Two ball check valves in a pneumatic cylinder each need a part that closes the cavity, seats the spring and limits the ball's lift to 2 mm. Depths count from the floor of a 12 mm recess, at least 2 mm deep, that must not be overfilled: a 10.5 mm smooth bore runs to 3 mm, an M10 × 0.75 thread from there to 8.7 mm, the spring (5.5 mm outside, 4.7 mm inside) wants its seat at 7.5 mm, and the 7.5 mm ball rests with its centre at 16.75 mm. Air reaches 1.0 MPa in use and 1.5 MPa at proof, the part must come out for cleaning, and the yearly need is 6,000.

Everything here is round and small, so it is turned from C360 brass bar, which cuts freely and resists damp air; nickel plating finishes it.

The ball's top reaches 16.75 − 3.75 − 2 = 11 mm depth when fully lifted, so a pin ends exactly there and stops it. The pin is 4.2 mm in diameter, which also guides the spring with 0.5 mm of play. It is 3.5 mm long, and the shoulder behind it is the spring's seat at 7.5 mm.

That leaves 4.5 mm of engaged thread against 1.5 MPa × 87 mm² = 130 N, which is light. Above the thread, a groove 2 mm wide with an 8.1 mm root holds a 1.5 mm O-ring in the smooth bore, squeezed into 1.2 mm. The head is 11.8 mm across and 2 mm thick: it lands on the recess floor, which fixes the depth, and fits the shallowest recess. A 4 mm hexagon socket turns it.

The model, in CadQuery:

```python
"""Check cap. Z runs outward from the pin's tip, which sits at 11 mm depth.

Names in _R are distances from the cylinder's axis, where the recess floor is at 32.5.
Names in NEEDLE_ are sizes of the hole, which the cylinder's needle valves share.
"""

from math import cos, radians, sqrt, tan
import cadquery as cq

CORD_GROOVE = 2
CORD_DEPTH = 1.2
EDGE = 0.5
NEEDLE_D = 10
NEEDLE_RECESS_R = 32.5
NEEDLE_BORE_D = 10.5
DUCT_D, SEAT_R = 6, 13.5  # the ball's seat: its bore, and its distance from the cylinder's axis
CHECK_BALL_D = 7.5
CHECK_LIFT = 2
CHECK_BALL_R = SEAT_R + sqrt(CHECK_BALL_D ** 2 - DUCT_D ** 2) / 2  # its centre, on the seat
CHECK_CAP_R, CHECK_PIN_D, CHECK_HEAD_D, CHECK_HEAD_L, CHECK_KEY, CHECK_KEY_DEEP = 25, 4.2, 11.8, 2, 4, 3


def revolved(points):
    """A round piece about Z, from the points of its half section (along the axis, diameter)."""
    return cq.Workplane("XZ").polyline([(d / 2, a) for a, d in points]).close().revolve(360, (0, 0, 0), (0, 1, 0))


CHECK_TIP_R = CHECK_BALL_R + CHECK_BALL_D / 2 + CHECK_LIFT
CHECK_PIN_L, CHECK_SHOULDER = CHECK_CAP_R - CHECK_TIP_R, NEEDLE_RECESS_R - CHECK_TIP_R  # from the cap's tip
CHECK_CAP_L = CHECK_SHOULDER + CHECK_HEAD_L
CHECK_OUTSIDE = [(0, CHECK_PIN_D - 0.6), (0.3, CHECK_PIN_D), (CHECK_PIN_L, CHECK_PIN_D), (CHECK_PIN_L, NEEDLE_D - 1), (CHECK_PIN_L + EDGE, NEEDLE_D), (CHECK_SHOULDER, NEEDLE_D),
                 (CHECK_SHOULDER, CHECK_HEAD_D), (CHECK_CAP_L - 0.3, CHECK_HEAD_D), (CHECK_CAP_L, CHECK_HEAD_D - 0.6)]
CHECK_GROOVE = (
    cq.Workplane("XY", origin=(0, 0, CHECK_SHOULDER - CORD_GROOVE))
    .circle(CHECK_HEAD_D / 2)
    .circle(NEEDLE_BORE_D / 2 - CORD_DEPTH)
    .extrude(CORD_GROOVE)
)

# a drilled hole with a 118 degree point
PILOT_END = CHECK_CAP_L - CHECK_KEY_DEEP - 0.5
PILOT_POINT = CHECK_KEY / 2 / tan(radians(118 / 2))
CHECK_PILOT = revolved([(CHECK_CAP_L, 0), (CHECK_CAP_L, CHECK_KEY), (PILOT_END, CHECK_KEY), (PILOT_END - PILOT_POINT, 0)])

hexagon = (
    cq.Workplane("XY", origin=(0, 0, CHECK_CAP_L))
    .polygon(6, CHECK_KEY / cos(radians(30)))
    .extrude(-CHECK_KEY_DEEP)
)

cap = (
    revolved([(0, 0), *CHECK_OUTSIDE, (CHECK_CAP_L, 0)])
    .cut(CHECK_GROOVE)
    .cut(CHECK_PILOT)
    .cut(hexagon)
)

result = cap
```
